When a spraying drone lands badly, its hanging nozzle hits the ground. This part is the joint in the stem that lets it fold and brings it straight again.

It links two aluminium collars on one axis. Their tails face each other, roots 65.5 mm apart. Each tail is 20 mm long and 19.5 mm across, with three 4 mm grooves down to 16.5 mm and a 14.5 mm bore. Behind each root is a 1.5 mm waist of 20 mm, then a 24 mm bead.

Three motor leads pass through, so the bore must stay open at 14.5 mm. The knock is 15 N sideways, 214 mm from the middle of the joint. It should then fold by some tens of degrees. A hand may pull with 100 N along the axis. It works outdoors from -10 to 50 °C, in sun and crop spray.

The tails leave 25.5 mm free between their ends, and all the bending happens there. I make the sleeve 24.5 mm outside, close to the beads, which gives a 5 mm wall in the free part and 2.5 mm over the tails.

Chloroprene stands weather well. At 80 Shore A its modulus is roughly 9 MPa. The knock makes 3.2 N m, and over a section of 15,500 mm⁴ that bends the free part about 34°, with some 28% stretch at the skin. The 100 N pull is only 0.33 MPa.

It is compression moulded and cured directly on the primed collars, so the rubber fills their grooves and bonds in one step. A mandrel forms the bore and draws out through a collar. The sleeve is 67 mm long: it covers the waist at one end, and stops at the root with a 2 mm rounded nose at the other.

The part in build123d (millimetres):

```python
"""Sleeve. Vulcanised onto both collars."""

from build123d import *

COLLAR_Z = 184
NECK_Z = 260.5
ROD_D = 20
WIRE_WAY_D = 14.5
BEAD_H = 4
WAIST_H = 1.5
TAIL_D, TAIL_L, ANCHORS, ANCHOR_D, ANCHOR_W, ANCHOR_PITCH = 19.5, 20, 3, 16.5, 4, 6  # grooves that the sleeve's rubber fills
SLEEVE_D, SLEEVE_NOSE = 24.5, 2
SLEEVE_Z = COLLAR_Z + BEAD_H + WAIST_H
SLEEVE_L = NECK_Z - BEAD_H - SLEEVE_Z


def half_section(corners):
    """A sketch to revolve about Z. A corner is (radius, z), or (radius, z, fillet); a negative fillet is a chamfer."""
    with BuildSketch(Plane.XZ, mode=Mode.PRIVATE) as section:
        Polygon(*[corner[:2] for corner in corners], align=None)
        for r, z, size in (corner for corner in corners if len(corner) == 3):
            vertex = section.vertices().sort_by_distance((r, z, 0))[0]
            if size > 0:
                fillet(vertex, size)
            else:
                chamfer(vertex, -size)
    return section.sketch


def tail_corners():
    """A collar's grooved tail, from its root at z = 0 to its end."""
    grooves = [corner for top in (k * ANCHOR_PITCH for k in range(1, ANCHORS + 1)) for corner in
               ((TAIL_D / 2, top - ANCHOR_W), (ANCHOR_D / 2, top - ANCHOR_W), (ANCHOR_D / 2, top), (TAIL_D / 2, top))]
    return [(TAIL_D / 2, 0), *grooves, (TAIL_D / 2, TAIL_L, 1), (WIRE_WAY_D / 2, TAIL_L)]


seat = SLEEVE_L - WAIST_H
with BuildPart() as sleeve:
    revolve(half_section([
        *reversed(tail_corners()), (SLEEVE_D / 2, 0, SLEEVE_NOSE), (SLEEVE_D / 2, SLEEVE_L, 0.6), (ROD_D / 2, SLEEVE_L), (ROD_D / 2, seat),
        *[(r, seat - z, *edge) for r, z, *edge in tail_corners()]]), Axis.Z)

result = sleeve.part
```
